The servo's output shaft and last gear wheel. Datum: its axis, z from the case's base; the driving gear lies toward +x. Millimetres.

- Driver: 10 teeth, module 0.4, 25°, shift +0.45, centres 7.14, z 24.5–27.2; reduction 25:10. Its larger wheel, z 22.3–24.5, comes within 1.84 of this axis; another wheel on the same centre, z 18.55–19.45, within 1.86.
- Lid: its side walls leave a radius of 5.53 round the wheel; its screw posts leave 5.55 at the wheel's top and 5.57 at its underside.
- Bearings: Ø4.84 bore, z 27.3–30; Ø3.14 bore, z 16.35–18.4, with a thrust ledge below.
- Potentiometer shaft: Ø1.5, 1.15 over its flat, z 16.4–19.6; flat toward +x at mid-travel.
- Stop blocks at the −x side, z 18.4–20.4, radius 2.2–4.8; faces 0.55 beyond the radial lines at ±55° from −x.
- Horn hub: 21-tooth serration, Ø4.7 over Ø4.2, z 30.15–32.35, one tooth at −109°. A Ø2.77 sleeve stands on the shaft's end; an M2 thread-forming screw reaches down to z 27.85.

It swings ±45° with 0.2 N m at stall; knocks bring 0.26 N m, rarely 0.46. 100,000 a year.

Wheel, two journals, serration, stop and sensor socket must stay in line, so I make them one zinc die casting. At stall the teeth carry 39 N at about 115 MPa, too much for moulded plastic; the rare 0.46 N m brings about 266 MPa, close to what zinc bears.

The wheel has 25 teeth and is 2.55 mm wide. It is cored from below to a 1.0 mm web. The journals are 4.8 and 3.1 mm, each with 0.04 mm of play.

A fin 1.1 mm thick at its lower end reaches 4.4 mm toward −x and meets the blocks at ±55°. It runs up into the web with 1° of draft, so it leaves the tool with the stem. The stem stays under 1.75 mm radius beside the neighbouring wheel.

The wheel never turns right round, so its back teeth stay idle. The gate sits there, on a small pad among them. A pad out to the tip circle, at 5.42 mm, would pass the lid's screw posts with only 0.15 mm to spare, and the gate's stub would rub. So the pad ends at 4.92 mm, and the idle tooth over it is cut back as far. The gate may then leave a stub of up to 0.4 mm: its corners reach 5.37 mm and clear the posts by 0.2 mm.

A keyed socket grips the potentiometer's flat by 0.015 mm. Its round is 0.015 mm larger in radius than the shaft, so a flat set in by the grip alone would leave both at 1.15 mm over the flat, with no grip at all. The socket's flat is therefore set in by 0.03 mm, and the socket measures 1.135 mm there. The 1.8 mm pilot in the top gives the screw about 4 mm of thread.

The model, in FreeCAD:

```python
"""Output gear. Drawn at mid-travel, at its height in the case."""

import math
import FreeCAD as App
import Part
from FreeCAD import Vector

WALL = 1.05
DRAFT = 0.5
FIT = 0.05
EDGE_R = 0.2
LEAD_IN, FINE_LEAD_IN = 0.3, 0.15  # the fine one where the wall has no room for more
KEY_GRIP = 0.015
MODULE, PRESSURE_ANGLE = 0.4, 25
TEETH, SHIFT, ADDENDUM, THINNING = 25, -0.15, 1.2, -0.1  # all but the teeth in modules
PINION_ADDENDUM = 0.85
TIP_CLEARANCE, ROOT_ROUND = 0.2, 0.3  # in modules; the centres' play adds to the clearance
RIM_UNDER_ROOT = 0.8
WEB_T = 1.0
CAST_DRAFT = 1.0
CORING_DRAFT = 5.0
SOCKET_SPARE = 0.15
PIN_PLAY = 0.03
BUSH_TOP = 30.0
JOURNAL_D = 4.8
STEM_Z, STEM_D, OUTPUT_WHEEL_Z, OUTPUT_B = 16.4, 3.1, 24.65, 2.55  # the stem is the second journal and runs in the lower bearing
FIN_Z = 18.6
FIN_REACH = 4.4
FIN_T = 1.1
SPLINE_D = 4.7
SPLINE_ROOT_D = 4.2
SPLINE_TEETH = 21
SPLINE_TOP = 32.35
SPLINE_LAND, HORN_PILOT, HORN_PILOT_DEPTH = 0.24, 1.8, 5.2  # the land is a share of the pitch
GATE_PAD_W, GATE_PAD_H, GATE_SET_IN = 1.5, 0.7, 0.5  # among the teeth at the back, which never come into mesh; set in from their tips to leave room for the gate's stub
HORN_ANGLE = -109
HORN_SCREW_D = 2.0
HORN_SCREW_PITCH = 0.4
POT_SHAFT_D, POT_FLAT, POT_KEY_L = 1.5, 1.15, 3.2
Z_AXIS = Vector(0, 0, 1)


def lean(height):
    """How far a drafted wall moves over this height."""
    return height * math.tan(math.radians(DRAFT))


def polar(radius, degrees):
    return Vector(radius * math.cos(math.radians(degrees)), radius * math.sin(math.radians(degrees)), 0)


root_radius = MODULE * (TEETH / 2 + SHIFT - PINION_ADDENDUM - TIP_CLEARANCE)
tip_radius = MODULE * (TEETH / 2 + SHIFT + ADDENDUM)
rim_bore = root_radius - RIM_UNDER_ROOT  # radius to which the wheel is cored out under its teeth


def tooth_outline(phase):
    """Involute spur teeth with round roots, one of them centred on the angle phase."""
    alpha, step = math.radians(PRESSURE_ANGLE), 360 / TEETH
    base_r, foot_r = MODULE * TEETH / 2 * math.cos(alpha), root_radius + ROOT_ROUND * MODULE
    at_base = (math.pi / 2 + 2 * SHIFT * math.tan(alpha) - THINNING) / TEETH + math.tan(alpha) - alpha

    def half_angle(r):
        roll = math.acos(min(base_r / r, 1))
        return math.degrees(at_base - math.tan(roll) + roll)

    flank = [foot_r + share * (tip_radius - foot_r) for share in (0, 0.15, 0.35, 0.65, 1)]
    rising = [polar(r, -half_angle(r)) for r in flank]
    falling = [polar(r, half_angle(r)) for r in flank[::-1]]
    rising_curve, falling_curve = Part.BSplineCurve(), Part.BSplineCurve()
    rising_curve.interpolate(rising)
    falling_curve.interpolate(falling)
    tooth = [
        rising_curve.toShape(),
        Part.LineSegment(rising[-1], falling[0]).toShape(),
        falling_curve.toShape(),
        Part.Arc(falling[-1], polar(root_radius, step / 2), polar(foot_r, step - half_angle(foot_r))).toShape(),
    ]
    edges = [edge.rotated(Vector(), Z_AXIS, phase + k * step) for k in range(TEETH) for edge in tooth]
    return Part.Face(Part.Wire(edges))


def wheel_outline(toward):
    """A gap points toward the pinion."""
    return tooth_outline(toward + 180 / TEETH)


def spline_outline():
    """Serration of the output shaft; a tooth points along +x."""
    step = 360 / SPLINE_TEETH
    corners = [(d, middle + side * SPLINE_LAND / 2) for d, middle in ((SPLINE_D, 0), (SPLINE_ROOT_D, 0.5)) for side in (-1, 1)]
    points = [polar(d / 2, step * (k + part)) for k in range(SPLINE_TEETH) for d, part in corners]
    return Part.Face(Part.makePolygon(points + points[:1]))


def keyed_outline(play=0.0, grip=0.0):
    """The potentiometer's shaft with its flat, or the socket that grips it."""
    r = POT_SHAFT_D / 2 + play
    flat = POT_FLAT - POT_SHAFT_D / 2 - play - grip  # the flat makes up for the round's play
    half = math.sqrt(r**2 - flat**2)
    top, bottom = Vector(flat, half, 0), Vector(flat, -half, 0)
    return Part.Face(Part.Wire([Part.Arc(top, Vector(-r, 0, 0), bottom).toShape(), Part.LineSegment(bottom, top).toShape()]))


def coring(hub_d, underside, depth):
    """The hollow between a cast wheel's hub and rim."""
    slope = depth * math.tan(math.radians(CORING_DRAFT))
    base = Vector(0, 0, underside)
    hollow = Part.makeCone(rim_bore, rim_bore - slope, depth, base)
    hollow = hollow.cut(Part.makeCone(hub_d / 2 - slope, hub_d / 2, depth, base))
    top_edges = [e for e in hollow.Edges if e.BoundBox.ZMin > underside + depth / 2]
    return hollow.makeFillet(2 * EDGE_R, top_edges)


def fin_outline(z, grow=0.0):
    """Round of the stem with the stop fin toward -x."""
    r, half, reach = STEM_D / 2 + FIT + grow, FIN_T / 2 + grow, FIN_REACH + grow
    x = -math.sqrt(r**2 - half**2)
    points = [Vector(x, half, z), Vector(-reach, half, z), Vector(-reach, -half, z), Vector(x, -half, z)]
    edges = [Part.LineSegment(a, b).toShape() for a, b in zip(points, points[1:])]
    edges.append(Part.Arc(points[-1], Vector(r, 0, z), points[0]).toShape())
    return Part.Wire(edges)


wheel_top = OUTPUT_WHEEL_Z + OUTPUT_B
fin_h = wheel_top - WEB_T / 2 - FIN_Z
taper = fin_h * math.tan(math.radians(CAST_DRAFT))

gear = wheel_outline(0).extrude(Vector(0, 0, OUTPUT_B)).translated(Vector(0, 0, OUTPUT_WHEEL_Z))
gate_pad = Part.makeBox(WALL + RIM_UNDER_ROOT / 2, GATE_PAD_W, GATE_PAD_H, Vector(-tip_radius, -GATE_PAD_W / 2, OUTPUT_WHEEL_Z))
gear = gear.fuse(gate_pad)
# cuts back the pad, and the tooth over it
set_in_w = GATE_PAD_W + 2 * FIT
gear = gear.cut(Part.makeBox(2 * GATE_SET_IN, set_in_w, 3 * OUTPUT_B, Vector(-tip_radius - GATE_SET_IN, -set_in_w / 2, OUTPUT_WHEEL_Z - 1.5 * OUTPUT_B)))
gear = gear.cut(coring(STEM_D, OUTPUT_WHEEL_Z, OUTPUT_B - WEB_T)).removeSplitter()

# Stem, stop fin and lower journal with the socket for the potentiometer's shaft
fin = Part.makeLoft([fin_outline(FIN_Z), fin_outline(FIN_Z + fin_h, taper)], True, True)
stem = Part.makeCylinder(STEM_D / 2, FIN_Z - STEM_Z, Vector(0, 0, STEM_Z))
stem = stem.makeChamfer(FINE_LEAD_IN, [e for e in stem.Edges if e.BoundBox.ZMax < STEM_Z + FINE_LEAD_IN])
gear = gear.fuse(fin).fuse(stem).removeSplitter()
socket = keyed_outline(PIN_PLAY / 2, KEY_GRIP).extrude(Vector(0, 0, POT_KEY_L + SOCKET_SPARE)).translated(Vector(0, 0, STEM_Z))
gear = gear.cut(socket)
gear = gear.cut(Part.makeCone(POT_SHAFT_D / 2 + LEAD_IN, POT_FLAT - POT_SHAFT_D / 2 - FIT, 2 * LEAD_IN, Vector(0, 0, STEM_Z)))

# Upper journal and spline
journal = Part.makeCylinder(JOURNAL_D / 2, BUSH_TOP - wheel_top, Vector(0, 0, wheel_top))
spline = spline_outline().extrude(Vector(0, 0, SPLINE_TOP - BUSH_TOP))
spline = spline.rotated(Vector(), Z_AXIS, HORN_ANGLE).translated(Vector(0, 0, BUSH_TOP))
spline_tip_r = SPLINE_ROOT_D / 2 - 2 * FIT
spline = spline.common(Part.makeCone(spline_tip_r + SPLINE_D, spline_tip_r, SPLINE_D, Vector(0, 0, SPLINE_TOP - SPLINE_D)))
gear = gear.fuse(journal).fuse(spline).removeSplitter()
gear = gear.cut(Part.makeCone(HORN_PILOT / 2 - lean(HORN_PILOT_DEPTH), HORN_PILOT / 2 + FIT / 2, HORN_PILOT_DEPTH, Vector(0, 0, SPLINE_TOP - HORN_PILOT_DEPTH)))
gear = gear.cut(Part.makeCone(HORN_PILOT / 2 - FIT, HORN_SCREW_D / 2 + FIT, HORN_SCREW_PITCH, Vector(0, 0, SPLINE_TOP - HORN_SCREW_PITCH)))

result = gear
Part.show(result)
```
